This is the large wheel in a drone's rotor drive. It takes torque from a nylon pinion to the rotor shaft, and passes the rotor's lift into a bearing.

Measure from the flange face of the bronze bush it runs against:

- Shaft: 2.0 mm steel, knurled where the wheel sits, with a 3 mm head whose underside is 2.65 mm from the wheel's bearing face.
- Bush flange: 5 mm across, bore 2.04 mm.
- Pinion: 10 teeth, module 0.3, 20 degrees, shift +0.4, tip diameter 3.78 mm, at 9.75 mm centres. Its teeth run from 0.1 to 3.5 mm.
- Surrounding wall: 9.05 mm radius. The deck is 0.5 mm below the datum.

The ratio is 5.5 to 1. Peak torque is 7.1 mN m at up to 6,080 rpm, lift 0.52 N, and the rotor has 0.5 mm of end play. The wheel is open to dust. Mass counts. Make 400,000 a year.

Acetal suits both jobs: its teeth run dry against nylon, and its hub slides on bronze. The tooth force is small, 7.1 / 8.25 = 0.86 N, so a moulded wheel is strong enough.

Fifty-five teeth give the ratio. They are shifted by -0.4 to match the pinion and thinned by 0.1 mm, so that they do not bind when the plastic swells. The tip diameter of 16.86 mm leaves 0.6 mm to the wall.

The teeth are 2 mm wide and stay within the pinion's length at both ends of the play. A 4.2 mm hub reaches 0.65 mm past them toward the bush, so only the hub rubs. Its bore of 1.96 mm presses on the knurl, and the shaft's head backs it up under lift.

Between hub and rim the web is recessed to 1 mm and has six holes of 3.4 mm, which save mass. The wheel is fed through three pin gates, 120 degrees apart on the web between the holes, so that the melt spreads evenly and the rim stays round.

The model, in FreeCAD:

```python
"""Main gear. The bush's flange face, from which the brief measures, lies at z = 5.5; the hub is drawn 0.05 mm clear of it."""

import math
import FreeCAD as App
import Part
from FreeCAD import Vector

WALL = 1
MODULE = 0.3
WHEEL_TEETH = 55
SHIFT = 0.4
BACKLASH = 0.1
DECK = 4  # the motor's front face, and the mount's deck from there
SHAFT_D = 2
BUSH_FLANGE = 0.5
WHEEL_HUB, WHEEL_FACE, WHEEL_WIDTH = DECK + WALL + BUSH_FLANGE + 0.05, 8.2, 2
KNURLED = 0.04


def post(at, d, z0, z1, draft):
    """A round of diameter d at z0, drawn to z1; it narrows on the way by the draft."""
    base, direction, height = Vector(at[0], at[1], z0), Vector(0, 0, math.copysign(1, z1 - z0)), abs(z1 - z0)
    if not draft:
        return Part.makeCylinder(d / 2, height, base, direction)
    return Part.makeCone(d / 2, d / 2 - height * math.tan(math.radians(draft)), height, base, direction)


def gear_outline(teeth, shift, thinning, addendum, phase, z):
    """Involute teeth, 20 degrees; the first tooth's middle lies at phase."""
    pitch, angle = MODULE * teeth / 2, math.radians(20)
    base, tip, root = pitch * math.cos(angle), pitch + MODULE * (addendum + shift), pitch - MODULE * (1.35 - shift)
    start = max(base, root)

    def involute(a):
        return math.tan(a) - a

    def half(r):
        return (MODULE * (math.pi / 2 + 2 * shift * math.tan(angle)) - thinning) / (2 * pitch) + involute(angle) - involute(math.acos(min(base / r, 1)))

    def point(r, way, k):
        a = math.radians(phase + 360 * k / teeth) + way * half(r)
        return Vector(r * math.cos(a), r * math.sin(a), z)

    edges = []
    for k in range(teeth):
        if root < start:
            edges.append(Part.makeLine(point(root, -1, k), point(start, -1, k)))
        edges.append(Part.Arc(*(point(r, -1, k) for r in (start, (start + tip) / 2, tip))).toShape())
        edges.append(Part.makeLine(point(tip, -1, k), point(tip, 1, k)))
        edges.append(Part.Arc(*(point(r, 1, k) for r in (tip, (start + tip) / 2, start))).toShape())
        if root < start:
            edges.append(Part.makeLine(point(start, 1, k), point(root, 1, k)))
        edges.append(Part.makeLine(point(root, 1, k), point(root, -1, (k + 1) % teeth)))
    return Part.Face(Part.Wire(edges))


def make_main_gear():
    outline = gear_outline(WHEEL_TEETH, -SHIFT, BACKLASH, 1, 180 + 180 / WHEEL_TEETH, WHEEL_FACE - WHEEL_WIDTH)
    wheel = outline.extrude(Vector(0, 0, WHEEL_WIDTH))
    wheel = wheel.cut(post((0, 0), 13.8, WHEEL_FACE + 0.1, WHEEL_FACE - 0.5, 5))
    wheel = wheel.cut(post((0, 0), 13.8, WHEEL_FACE - WHEEL_WIDTH - 0.1, WHEEL_FACE - WHEEL_WIDTH + 0.5, 5))
    wheel = wheel.fuse(post((0, 0), 4.2, WHEEL_HUB, WHEEL_FACE, 0)).removeSplitter()
    for k in range(6):
        a = math.radians(60 * k)
        wheel = wheel.cut(Part.makeCylinder(1.7, 20, Vector(4.6 * math.cos(a), 4.6 * math.sin(a), -10)))
    wheel = wheel.cut(Part.makeCylinder((SHAFT_D - KNURLED) / 2, 20, Vector(0, 0, -10)))
    return wheel.removeSplitter()


result = make_main_gear()
Part.show(result)
```
